- Carries the shoulder motor of a robot arm on the turret's wall, and closes the grease room behind it.
- Datum: the wall's face, z = 0, towards the motor positive.
- Wall: bore 80 mm, 14 mm deep, then 46 mm through to the reducer; four M6 threads on a 156 mm circle.
- Motor: 11.5 kg, flange 130 mm square at z = 20. Spigot 110 × 6 with an O-ring; four M8 × 30 screws on a 145 mm circle, 14 mm of each in the flange.
- The reducer's input gear passes through. It offers a 40 mm seal track from z = −27 to 13 and turns at 4,900 rpm. A lip seal 40 × 55 × 8 must keep grease from the motor.
- New grease for the reducer has to enter here, from the side, with the motor in place.
- Peak motor torque 34 N m. Yearly number 3,000.

Everything here lies round one axis, so the part is a turned ring, 176 mm across and 20 mm thick. 6061 aluminium is strong enough: the M8 screws get 16 mm of thread, two diameters.

An 80 mm spigot, 10 mm long, centres it in the wall and carries an O-ring. Behind the motor's 110 mm recess lies a 55 mm seat for the lip seal, which runs on the gear's track at z = 3 to 11. The recess has a 30° mouth, so the motor's O-ring enters uncut.

The four M6 screws sit on the axes of the square flange, outside its edges, with their heads sunk. The adapter can therefore be fixed and sealed before the motor goes on.

Grease enters through a plugged hole drilled inwards from the rim, midway between two screws. It turns down a 5 mm hole at 33 mm radius and comes out in the 4 mm gap under the spigot, on the reducer's side of the seal.

The part in build123d (millimetres):

```python
"""Motor adapter."""

import math
from collections import namedtuple
from build123d import *

Bolts = namedtuple("Bolts", "size length grip spots")  # grip: from the joint face to under the head
Turned = namedtuple("Turned", "start outside inside cones", defaults=[()])  # steps of (diameter, up to z); cones: the z of each edge that enters a lip seal
WAYS = {"+X": (1, 0, 0), "-X": (-1, 0, 0), "+Y": (0, 1, 0), "-Y": (0, -1, 0), "+Z": (0, 0, 1), "-Z": (0, 0, -1)}


def seat(way, x=0, y=0, z=0, turn=0):
    """A face that looks that way."""
    across = Vector(0, 1, 0) if "X" in way else Vector(1, 0, 0)
    return Plane((x, y, z), across.rotate(Axis((0, 0, 0), WAYS[way]), turn), WAYS[way])


def polar(radius, angle):
    return radius * math.cos(math.radians(angle)), radius * math.sin(math.radians(angle))


def circle(diameter, count, start=0):
    return tuple(polar(diameter / 2, start + 360 * k / count) for k in range(count))


def corners(width, height, x=0, y=0):
    return tuple((x + i * width / 2, y + j * height / 2) for i, j in ((1, 1), (-1, 1), (-1, -1), (1, -1)))


PITCH = {3: 0.5, 4: 0.7, 5: 0.8, 6: 1, 8: 1.25, 10: 1.5, 12: 1.75, 16: 2}
TAP_DRILL = {3: 2.5, 4: 3.3, 5: 4.2, 6: 5, 8: 6.8, 10: 8.5, 12: 10.2, 16: 14}
CLEARANCE = {3: 3.4, 4: 4.5, 5: 5.5, 6: 6.6, 8: 9, 10: 11, 12: 13.5, 16: 18}
COUNTERBORE = {3: 6.5, 4: 8, 5: 10, 6: 11, 8: 14.5, 10: 19, 12: 20, 16: 32}  # M10 and M16 take a washer
LEAD_IN = 0.5
DRILL_POINT = 140
JIG_POINT = 118
PILOT_PLAY = 0.03
GROOVE_DEPTH = 1.55
GROOVE_WIDTH = 2.8
RING_LEAD_IN, RING_LEAD_ANGLE = 1.5, 30  # at the mouth of a bore that an O-ring enters
RING_FLARE = RING_LEAD_IN * math.tan(math.radians(RING_LEAD_ANGLE))
LIP_CONE = {70: (4, 4), 95: (4.5, 3.9), 130: (5.5, 5.5)}  # DIN 3760, by the largest track: how far under the diameter a seal's lead-in starts, and its length; it ends ahead of the lip
PLUG, DRAIN_PLUG, EYEBOLT_SHANK, PORT = (Bolts(size, length, 0, ((0, 0),)) for size, length in ((8, 8), (12, 12), (12, 20.5), (10, 8)))
PORT_DEPTH = 12
MAIN_MOTOR_BOLTS = Bolts(8, 30, 14, circle(145, 4, 45))  # two diameters deep in aluminium
J2_PAD_BORE = [(80, 14), (46, 30)]
ADAPTER = Turned(-10, [(80 - PILOT_PLAY, 0), (176, 20)], [(44, 3), (55, 13), (110, 20)])
ADAPTER_BOLTS, ADAPTER_GROOVE = Bolts(6, 25, 13, circle(156, 4)), -5
PORT_ANGLE, PORT_HEIGHT, GREASE_WAY, GREASE_WAY_AT = 202.5, 7, 5, 33  # the grease of J2 enters through the adapter, crosses the reducer and leaves by the arm
ADAPTER_PLUG_SEAT = Plane(Rot(0, 0, PORT_ANGLE) * seat("+X", ADAPTER.outside[1][0] / 2, 0, PORT_HEIGHT).location)
ADAPTER_PLUG_DEPTH, GREASE_WAY_SEAT = ADAPTER.outside[1][0] / 2 - GREASE_WAY_AT + 1, seat("-Z", *polar(GREASE_WAY_AT, PORT_ANGLE), ADAPTER.start)
J3_MOTOR_BORE = [(110, 7), (55, 17), (44, 34)]


def revolved(plane, points, mode=Mode.ADD, blend=0):
    """Revolves an outline of (radius, height) about the plane's normal."""
    with BuildSketch(Plane(plane.origin, plane.x_dir, -plane.y_dir)) as half:
        turning = sum(a[0] * b[1] - a[1] * b[0] for a, b in zip(points, points[1:] + points[:1]))
        Polygon(*(points if turning > 0 else points[::-1]), align=None)
        if blend:
            fillet([v for v in half.vertices() if v.X > 0 and v.Y > 0], blend)
    revolve(half.sketch, Axis(plane.origin, plane.z_dir), mode=mode)


def rod(plane, diameter, start, end, mode=Mode.ADD, spots=((0, 0),)):
    with BuildSketch(plane.offset(start)) as discs:
        with Locations(*spots):
            Circle(diameter / 2)
    extrude(discs.sketch, end - start, mode=mode)


def stepped(start, steps, sign, cones=()):
    """The (radius, z) line of a turned outside (sign 1) or inside (-1), with a lead-in on each open edge."""
    radii, ends = [d / 2 for d, _ in steps], [start] + [z for _, z in steps]
    line = []
    for k, r in enumerate(radii):
        for beside, z, inward in ((k - 1, ends[k], 1), (k + 1, ends[k + 1], -1)):
            under, length = next(cone for track, cone in LIP_CONE.items() if 2 * r <= track) if z in cones else (2 * LEAD_IN, LEAD_IN)
            is_open = not 0 <= beside < len(radii) or sign * (r - radii[beside]) > LEAD_IN
            line += [(r - sign * under / 2, z), (r, z + inward * length)][::inward] if is_open else [(r, z)]
    return line


def turned(shape):
    inside = stepped(shape.start, shape.inside, -1) or [(0, shape.start), (0, shape.outside[-1][1])]
    revolved(Plane.XY, stepped(shape.start, shape.outside, 1, shape.cones) + inside[::-1])


def bore_lead_ins(steps):
    """(diameter, depth) of each mouth of a stepped bore that has room for a lead-in."""
    return [(steps[0][0], 0)] + [(d, depth) for (wider, depth), (d, _) in zip(steps, steps[1:]) if wider - d >= 10]


def bored(plane, steps, ring=False):
    """A stepped bore of (diameter, depth); its mouth flares if an O-ring enters it."""
    line, top = [(0, 0)], 0
    for d, depth in steps:
        flare, length = (RING_FLARE, RING_LEAD_IN) if ring and not top else (LEAD_IN, LEAD_IN)
        line += [(d / 2 + flare, -top), (d / 2, -top - length)] if (d, top) in bore_lead_ins(steps) else [(d / 2, -top)]
        line.append((d / 2, -depth))
        top = depth
    revolved(plane, line + [(0, -top)], Mode.SUBTRACT)


def point_length(diameter, angle=DRILL_POINT):
    return diameter / 2 / math.tan(math.radians(angle / 2))


def sunk(plane, spots, line):
    with BuildPart(mode=Mode.PRIVATE) as hole:
        revolved(Plane.XY, line)
    with Locations(*[plane.location * Pos(*spot) for spot in spots]):
        add(hole.part, mode=Mode.SUBTRACT)


def drilled(plane, spots, diameter, depth, angle=DRILL_POINT):
    sunk(plane, spots, [(0, 0), (diameter / 2, 0), (diameter / 2, -depth), (0, -depth - point_length(diameter, angle))])


def thread_depths(bolts):
    """How deep a blind hole is tapped and drilled."""
    thread = math.ceil(bolts.length - bolts.grip + 1.5 * PITCH[bolts.size])
    return thread, thread + 2 * PITCH[bolts.size]


def tapped(plane, bolts, through=0):
    if through:
        return rod(plane, bolts.size, -through, 0, Mode.SUBTRACT, bolts.spots)
    (thread, depth), r, core = thread_depths(bolts), bolts.size / 2, TAP_DRILL[bolts.size] / 2
    sunk(plane, bolts.spots, [(0, 0), (r, 0), (r, -thread), (core, -thread), (core, -depth), (0, -depth - point_length(2 * core))])


def cleared(plane, bolts, thickness=0):
    """Clearance holes from the joint face up, counterbored where the piece is thicker than the grip."""
    rod(plane, CLEARANCE[bolts.size], 0, bolts.grip, Mode.SUBTRACT, bolts.spots)
    if thickness:
        rod(plane, COUNTERBORE[bolts.size], bolts.grip, thickness, Mode.SUBTRACT, bolts.spots)


def recess_depth(plug):
    """The recess over a plug is drilled until its point meets the thread's mouth."""
    return round(PORT_DEPTH + 0.1 - point_length(COUNTERBORE[PLUG.size] - plug.size, JIG_POINT), 1)


def plugged(plane, depth, plug=PLUG):
    """A recessed grease port."""
    drilled(plane.offset(PORT_DEPTH), plug.spots, COUNTERBORE[PLUG.size], recess_depth(plug), JIG_POINT)
    drilled(plane, plug.spots, TAP_DRILL[plug.size], depth, JIG_POINT)
    tapped(plane, plug)


def grooved(diameter, z):
    """An O-ring groove in a spigot."""
    revolved(Plane.XY, list(corners(2 * GROOVE_DEPTH, GROOVE_WIDTH, diameter / 2, z)), Mode.SUBTRACT)


top = ADAPTER.outside[-1][1]
with BuildPart() as adapter:
    turned(ADAPTER)
    bored(Plane.XY.offset(top), J3_MOTOR_BORE[:1], ring=True)
    grooved(J2_PAD_BORE[0][0], ADAPTER_GROOVE)
    plugged(ADAPTER_PLUG_SEAT, ADAPTER_PLUG_DEPTH)
    drilled(GREASE_WAY_SEAT, [(0, 0)], GREASE_WAY, PORT_HEIGHT - ADAPTER.start)
    cleared(Plane.XY, ADAPTER_BOLTS, top)
    tapped(Plane.XY.offset(top), MAIN_MOTOR_BOLTS, top)

result = adapter.part
```
